- Carries a trailer's bin on its axle; bin and support tip together about it.
- Datum: axle centre, middle of the trailer.
- Floor: underside 205 up, flat to 289 each side. Fixing places ±160 fore and aft, 19 and 264 across. A rib 2.4 thick hangs 39 down along the centre.
- Axle: 15.875 mm steel bar. Wheels centred at 396, their spacers from 324.5 outward.
- Drawbar: 66 wide, from 22 above to 25 below the axle, turning on it. It runs forward and ends 25 behind the axle; the bin tips up to 47 degrees against it, when the trailer is unhitched and the drawbar lies on the ground. It needs sideways guidance.
- Load: 1,800 N in the bin, about 1,070 N at each wheel; jolts on rough lawn.
- Wet soil. 3,000 a year.

The axle is thin, so the load must reach it close to the wheels. A wide V of 2 mm S235 does this in one piece. It folds under the axle, and three straps a side are pushed back over it to carry the weight. The outer strap ends 324 mm out, 72 mm from the wheel's middle, which keeps the axle at 1,070 × 72 / 393 mm³ = 196 MPa.

The V's top flanges take the floor's eight screws. They are 604 mm wide, about as far as the floor is flat; lower down the support widens to 648 to reach the wheels.

A window lets the drawbar through and narrows at the fold to 67.6 mm, which guides it with 0.8 mm each side. Notches clear the floor's rib, and shallow beads stiffen the sloping edges.

The blank is laser cut, then pressed: an open V lifts off the die, and slits beside the straps let them form. It is powder coated.

The part in CadQuery (millimetres):

```python
"""Axle support."""

from math import asin, cos, radians, sin, tan
import cadquery as cq

M6_HOLE = 7
FLOOR_Z = 205  # above the axle
SEAM_DEPTH = 39
INNER_Y = 19
OUTER_Y = 264
SUPPORT_T, SUPPORT_R, WEB_ANGLE, SEAT_R = 2, 4, 32, 8.2
SUPPORT_X, SUPPORT_SCREW_X = 176, 160
SUPPORT_TOP_Y, SUPPORT_Y, KNEE_Z, HEEL_Z = 302, 324, 145, 32
WINDOW_Y, WINDOW_Z, SEAM_NOTCH = 42, 28, 8
BAR_PLAY = 0.8  # the window narrows at the fold and guides the drawbar
STRAP_Y, STRAP_W, STRAP_R, SLIT = 114, 48, 2, (2, 16)  # three straps a side put the load on the axle
BEAD_FROM, BEAD_TO, BEAD_R, BEAD_H = (280, 140), (298, 40), 20, 2.5
BAR_W = 66
WEB_TOP = (SEAT_R + SUPPORT_T / 2) / cos(radians(WEB_ANGLE)) + (FLOOR_Z - SUPPORT_T / 2) * tan(radians(WEB_ANGLE))
SIDES = (1, -1)


def strip(path, radii, t, width):
    """Sheet of thickness t along a middle line in XZ, with these inside radii at its corners."""
    points = [cq.Vector(*p) for p in path]
    ways = [(q - p).normalized() for p, q in zip(points, points[1:])]
    line = [(points[0], ways[0])]  # points of the middle line and its direction there
    for p, d0, d1, r in zip(points[1:-1], ways, ways[1:], radii):
        bend, half = r + t / 2, d0.getAngle(d1) / 2
        inward = (d1 - d0).normalized()
        line += [
            (p - d0 * (bend * tan(half)), d0),
            (p + inward * (bend / cos(half) - bend), (d0 + d1).normalized()),
            (p + d1 * (bend * tan(half)), d1),
        ]
    line.append((points[-1], ways[-1]))
    left, right = ([(p.x - s * d.y * t / 2, p.y + s * d.x * t / 2) for p, d in line] for s in SIDES)

    sheet = cq.Workplane("XZ").moveTo(*right[0])
    for side in (left, right[::-1]):
        sheet = sheet.lineTo(*side[0])
        for i in range(1, len(side) - 1, 3):
            sheet = sheet.lineTo(*side[i]).threePointArc(side[i + 1], side[i + 2])
        sheet = sheet.lineTo(*side[-1])
    return sheet.close().extrude(width / 2, both=True)


def mirrored(half, middle=()):
    return [*[(-a, b) for a, b in reversed(half)], *middle, *half]


SUPPORT_PATH = mirrored([(x, FLOOR_Z - SUPPORT_T / 2) for x in (WEB_TOP, SUPPORT_X)], [(0, -(SEAT_R + SUPPORT_T / 2) / sin(radians(WEB_ANGLE)))])
SUPPORT_RADII = [SUPPORT_R, SEAT_R, SUPPORT_R]
SUPPORT_SCREWS = [(sx * SUPPORT_SCREW_X, sy * y) for sx in SIDES for sy in SIDES for y in (INNER_Y, OUTER_Y)]


def support_strap():
    """The V, pushed back over the axle as a strap."""
    a, seat, root = radians(WEB_ANGLE), SEAT_R + SUPPORT_T / 2, STRAP_R + SUPPORT_T / 2
    slope = asin((seat - root - 0.1) / (seat + root + 0.1)) + a
    apex = seat / cos(slope)
    x = (apex + seat / sin(a)) / (tan(slope) + 1 / tan(a))
    path = mirrored([(x, apex - x * tan(slope)), *SUPPORT_PATH[-2:]], [(0, apex)])
    return strip(path, [SUPPORT_R, STRAP_R, SEAT_R, STRAP_R, SUPPORT_R], SUPPORT_T, STRAP_W)


STRAPS = [s * (STRAP_Y + 2 * k * STRAP_W) for s in SIDES for k in range(3)]


def bead(web, p, q, r, level):
    """Round-ended bar of radius r from p to q, as far as it stands above this level of the web."""
    length, k = (q - p).Length, r * cos(radians(45))
    bar = (
        cq.Workplane(cq.Plane(origin=p, xDir=q - p, normal=web.zDir))
        .moveTo(-r, 0)
        .threePointArc((-k, k), (0, r))
        .lineTo(length, r)
        .threePointArc((length + k, k), (length + r, 0))
        .close()
        .revolve(360, (0, 0), (1, 0))
    )
    above = cq.Workplane(web).workplane(offset=level).box(1000, 1000, 100, centered=(True, True, False))
    return bar.intersect(above)


def support_form():
    """The pressed shape alone. The blank already has its outline and openings; here they are cut afterwards."""
    a = radians(WEB_ANGLE)
    form = strip(SUPPORT_PATH, SUPPORT_RADII, SUPPORT_T, 2 * SUPPORT_Y)
    strap = support_strap()
    for y in STRAPS:
        form = form.cut(cq.Workplane("XY", origin=(0, y, 0)).box(2 * SUPPORT_X, STRAP_W, 2 * WINDOW_Z))
        form = form.union(strap.translate((0, y, 0)))
    sunk = BEAD_R - BEAD_H - SEAT_R - SUPPORT_T
    for sx in SIDES:  # stiffening beads along the flared edges
        web = cq.Plane(origin=(0, 0, 0), xDir=(0, sx, 0), normal=(sx * cos(a), 0, -sin(a)))
        for sy in SIDES:
            p, q = [web.toWorldCoords((sy * y, z / cos(a), -sunk)) for y, z in (BEAD_FROM, BEAD_TO)]
            form = form.union(bead(web, p, q, BEAD_R, SEAT_R + SUPPORT_T / 2))
            form = form.cut(bead(web, p, q, BEAD_R - SUPPORT_T, SEAT_R))
    return form


SUPPORT_OUTLINE = mirrored([(SUPPORT_Y, -2 * SEAT_R), (SUPPORT_Y, HEEL_Z), (SUPPORT_TOP_Y, KNEE_Z), (SUPPORT_TOP_Y, FLOOR_Z)])

outline = cq.Workplane("YZ").polyline(SUPPORT_OUTLINE).close().extrude(SUPPORT_X, both=True)
window = (
    cq.Workplane("YZ")
    .polyline(mirrored([(BAR_W / 2 + BAR_PLAY, -WINDOW_Z), (BAR_W / 2 + BAR_PLAY, 0), (WINDOW_Y, SEAT_R), (WINDOW_Y, WINDOW_Z)]))
    .close()
    .extrude(SUPPORT_X, both=True)
)
notch = (
    cq.Workplane("XY", origin=(0, 0, FLOOR_Z))
    .box(2 * SUPPORT_X, SEAM_NOTCH, 2 * SEAM_DEPTH + SEAM_NOTCH)
    .edges("|X")
    .fillet(3)
)
slits = (
    cq.Workplane("YZ")
    .pushPoints([(y + s * STRAP_W / 2, 0) for y in STRAPS for s in SIDES])
    .rect(*SLIT)
    .extrude(SUPPORT_X, both=True)
)
screws = (
    cq.Workplane("XY", origin=(0, 0, FLOOR_Z))
    .pushPoints(SUPPORT_SCREWS)
    .circle(M6_HOLE / 2)
    .extrude(-5)
)

result = support_form().intersect(outline).cut(window).cut(notch).cut(slits).cut(screws)
```
